A transformer's core and coils, about 7 t, are lifted by four M24 studs under the tank's cover, and each stud pulls on one of these blocks, 480 a year, joined to a frame of 12 mm S355 plate. The frame's upright web has a notch 90 mm wide for it; taking the block's underside as the datum, the notch's floor is 65 mm below, and the stud's collar under the cover begins 70 mm above. A nut above and one below, 21.5 mm high and 36 mm across flats, set the cover's height by 8 mm each way, and as the studs stand 980 mm to one side of the core's middle and 400 mm to the other, the nearer ones bear 24 kN each.

The block is a short bridge across the notch. It is 90 mm long, so its ends meet the notch's flanks and are welded there, and the stud passes through its middle, in line with the web.

The hole is 28 mm, which leaves the M24 stud 2 mm all round for errors between cover and frames, while the 36 mm nut still bears on a ring 4 mm wide.

The weakest section is through the hole. With the block 70 mm wide and 30 mm thick, it sees 24,400 × 90 / 4 / (42 × 30² / 6) = 87 MPa. At half the thickness that would be 349 MPa, practically the yield of S355. There is height for 30 mm: with the upper nut and 8 mm of adjustment it takes 59.5 of the 70 mm.

S355 matches the frame it is welded to. A rectangle with one hole is sawn from flat bar and drilled.

The part in OpenSCAD (millimetres):

```openscad
// Hanger block.

$fn = 96;

hanger_block = [90, 70, 30];
hanger_hole = 28;

eps = 0.01;

length = hanger_block[0];
width = hanger_block[1];
thickness = hanger_block[2];

difference() {
    translate([-length / 2, -width / 2, 0])
        cube([length, width, thickness]);
    translate([0, 0, -eps])
        cylinder(d = hanger_hole, h = thickness + 2 * eps);
}
```
